- The intermediate shaft of a two-stage belt drive. It must hold a stack of parts together as one rotor.
- Stack from z = 0 upward: toothed pinion, 27.5 mm long, bore 8.02 mm, 14.5 mm over its teeth; a 4 mm ring; two ball bearings 8 × 19 × 6 mm with a 10 mm spacer between them.
- A large pulley sits on the pinion's teeth from z = 0 to 11.5 and must not slide off downward. Below z = 0 it has a pocket 36 mm across and 2.5 mm deep.
- Belt pulls: 86 N at z = 4 and 291 N at z = 19.5, to nearly opposite sides. Torque goes from pulley to pinion directly.
- About 1,500 rpm, indoors.
- Needed: 600 a year.

The shaft hangs below its bearings, so bending decides. The lower bearing's middle is at z = 34.5. Even if both pulls acted to one side, the moment there would be 291 × 15 + 86 × 30.5 = 7.0 N m. In 8 mm that is 139 MPa, which C45 carries; as the pulls oppose each other, the real stress is lower.

I turn it from bar in one piece with a head, 16 mm across and 2 mm thick. The head fits in the pulley's pocket. It is wider than the pinion's 14.5 mm, so it also keeps the pulley from dropping off the teeth.

At the other end an M4 thread, 9 mm deep, takes a screw and washer. The plain part is 53 mm long and the stack 53.5 mm, so the washer bears on the bearing's inner ring and not on the shaft. One screw clamps the whole stack.

The model, in CadQuery:

```python
"""Layshaft. Its end screw clamps pinion, ring and bearings against the head.
Here z = 0 is the head's underside, 2 mm below the pinion, where the brief counts from."""

import cadquery as cq

PITCH = {3: 0.5, 4: 0.7, 5: 0.8, 6: 1.0, 8: 1.25}
LEAD_IN = 0.4
LAY_D = 8
LAY_HEAD = (16, 2)
LAY_L = 55
LAY_THREAD = 9


def pilot_depth(size, depth):
    """How deep a blind thread is drilled."""
    return depth + 2.5 * PITCH[size]


def tapped(body, size, depth):
    """Blind threads; depth is counted down from the top face."""
    return (
        body.faces(">Z").workplane(origin=(0, 0, 0)).circle(size / 2).cutBlind(-depth)
        .faces(">Z").workplane(origin=(0, 0, 0)).circle((size - PITCH[size]) / 2).cutBlind(-pilot_depth(size, depth))
    )


(head, low), journal, c = LAY_HEAD, LAY_D / 2, LEAD_IN
shaft = (
    cq.Workplane("XZ")
    .polyline([(0, 0), (head / 2, 0), (head / 2, low), (journal, low), (journal, LAY_L - c), (journal - c, LAY_L), (0, LAY_L)])
    .close()
    .revolve(360, (0, 0), (0, 1))
)
shaft = tapped(shaft, 4, LAY_THREAD)

result = shaft
```
